- Closes the front of a telescope's turning base, braces its two side walls, and stops the tube at both ends of its tilt.
- Datum: middle of the board's lower edge, level with the underside of the base's floor.
- Floor: two 18 mm layers, 400 mm wide, butting against the board's inner face.
- Side walls: 18 mm thick, centred 180.35 mm either side, standing on the floor and 400 mm high.
- Tilt axis: 586 mm up and 158.75 mm behind the inner face.
- Tube: underside 130.7 mm from the axis, tail 498 mm from it. The square box round the tube sweeps a 202 mm radius.
- The tube must reach level and upright, with a few degrees to spare.
- Number needed: 50 a year. Used outdoors in dew.

This board is brace and stop in one, so its top edge is the size to settle. The box sweeps 202 mm from an axis only 158.75 mm behind the inner face, so the board must end well below the axis. At 368 mm high it ends 218 mm under it. A level tube passes 87 mm above the edge and can dip to 23° below the horizon before touching. At the other end the tail meets the inner face at 93°, just past upright.

The board is 18 mm plywood, routed and varnished. Its 400 mm width matches the floor and laps both walls.

Nine countersunk 4.5 mm holes take wood screws, beside glue. Three go into each side wall, at 86, 211 and 336 mm up. Three more, 27 mm up, meet the middle of the floor's upper layer.

CAD program (CadQuery, mm):

```python
"""Front board, lying on its inner face: y runs up from the middle of its lower edge, z toward the front."""

import cadquery as cq

INCH = 25.4
PLY = 18  # plywood sold as 3/4 in
CLEAR = 4.5
SINK = 8
BOARD_W, BOARD_D = 15.75 * INCH, 14.5 * INCH
OPENING = 10.5 * INCH
BOX = OPENING + 2 * PLY
FRONT_H = BOARD_D
SIDE_PLAY = 2  # between the tube's box and the 18 mm board that carries it inside each side wall
SIDE_X = BOX / 2 + SIDE_PLAY + 1.5 * PLY  # middle of a side board
FRONT_SCREWS_UP, FRONT_SCREWS_ACROSS = (50, 175, 300), (-120, 0, 120)
FRONT_HOLES = [(x, 2 * PLY + z) for x in (-SIDE_X, SIDE_X) for z in FRONT_SCREWS_UP] + [(x, 1.5 * PLY) for x in FRONT_SCREWS_ACROSS]

result = (
    cq.Workplane("XY")
    .box(BOARD_W, FRONT_H, PLY, centered=(True, False, False))
    .faces(">Z")
    .workplane(origin=(0, 0, PLY))
    .pushPoints(FRONT_HOLES)
    .cskHole(CLEAR, SINK, 90)
)
```
